An exoskeleton's unpowered ankle has to return to level by itself, so that a paralysed foot doesn't drop. One spring sits on each side of the foot, round the ankle axis.

- It acts between two posts, 8 mm thick: one on the shank, 56 mm from the axis, and one on the foot, 70 mm from it. They stand in line when the foot is level.
- The foot turns 20° up and 25° down. The spring must push back to level from either side.
- It must resist with at least 2.5 Nm from the first degree, and with no more than 8 Nm at the ends.
- A fixed plastic drum, 72 mm across, guides it from inside. The room for a coil is 96 mm across, and 17 mm along the axis; toward the posts it reaches 80 mm out from the axis.
- Millions of steps; indoor use.
- 160 a year, one shape for both sides.

One torsion spring can work both ways if its legs cross and grip both posts. Whichever way the foot turns, the posts part the legs and wind the coil tighter.

I choose 5 mm wire in nearly two turns, at a mean radius of 42.7 mm when free. Wound up to 25° down, the inside shrinks from 80 mm to 75, still wider than the drum, and the legs draw in by 2.5 mm; so they reach 75 mm out when free, and still pass the outer post, at 70. Along the axis the coil takes about 15.5 mm; its turns lie 5.4 mm apart when free, because from 5.2 they would close up and rub. Under an even moment it would yield 0.21 Nm a degree; pushed at its legs, it bends more on the far side and yields about 0.175. Wound up by 18° in fitting, it starts at 3.2 Nm and reaches 7.6 Nm at 25° down.

Each leg is pushed by a single force, so the far side of the coil sees 1.7 times that moment. This is about 1,100 MPa at the end of travel, which needs spring steel. Walking stays well below it, but fatigue is still to be tested.

Legs and coil are bent in one run on a wire bender, with 12 mm bends between them. The program draws the spring free, as it is bent: 690° of coil, with the legs 18° past each other. Bent to the shape that it has when fitted, with the foot turned by 11°, it would be wound 29° too far, and leave the foot loose for 11° either way. The spring is zinc-plated, then baked against hydrogen embrittlement.

The part in build123d (millimetres):

```python
"""Ankle spring, drawn free, as it is bent. X lies midway between its legs; Z runs along the ankle axis, from the middle of the foot."""

import math
from build123d import *

POST_D = 8
SPRING_WIRE = 5
SPRING_R = 42.7  # free; 40.2 at the end of travel
SPRING_PITCH = 5.4  # closes up to 5.1 at the end of travel
SPRING_X = 84
SPRING_BEND_R = 12
SPRING_REACH = 75  # free; winding up draws the legs in
SPRING_PRELOAD = 18  # degrees that fitting winds it up, with the foot level


def sin(angle):
    return math.sin(math.radians(angle))


def cos(angle):
    return math.cos(math.radians(angle))


def polar(r, angle):
    return r * cos(angle), r * sin(angle)


# Free, each leg stands past the middle by half the preload.
SPRING_GRIP, SPRING_SPREAD = (POST_D + SPRING_WIRE) / 2, -SPRING_PRELOAD / 2
SPRING_BEND = math.degrees(math.acos((SPRING_BEND_R - SPRING_GRIP) / (SPRING_R + SPRING_BEND_R)))
SPRING_LEG, SPRING_WIND = SPRING_REACH - (SPRING_R + SPRING_BEND_R) * sin(SPRING_BEND), 2 * (270 + SPRING_BEND + SPRING_SPREAD)
SPRING_TIPS = [(Rot(0, 0, k * SPRING_SPREAD) * Pos(SPRING_REACH, k * SPRING_GRIP, SPRING_X + (k > 0) * SPRING_PITCH * SPRING_WIND / 360)).position for k in (-1, 1)]

with BuildPart() as spring:
    with BuildLine() as path:
        coil = Helix(SPRING_PITCH, SPRING_TIPS[1].Z - SPRING_X, SPRING_R, (0, 0, SPRING_X), mode=Mode.PRIVATE).rotate(Axis.Z, 360 - SPRING_WIND / 2)
        add(coil)
        for end, tip in enumerate(SPRING_TIPS):
            leg = Line(tip, tip - Vector(*polar(SPRING_LEG, (2 * end - 1) * SPRING_SPREAD)))
            TangentArc(leg @ 1, coil @ end, tangent=leg % 1)
    with BuildSketch(Plane(path.wire() @ 0, z_dir=path.wire() % 0)):
        Circle(SPRING_WIRE / 2)
    sweep(path=path.wire())

result = spring.part
```
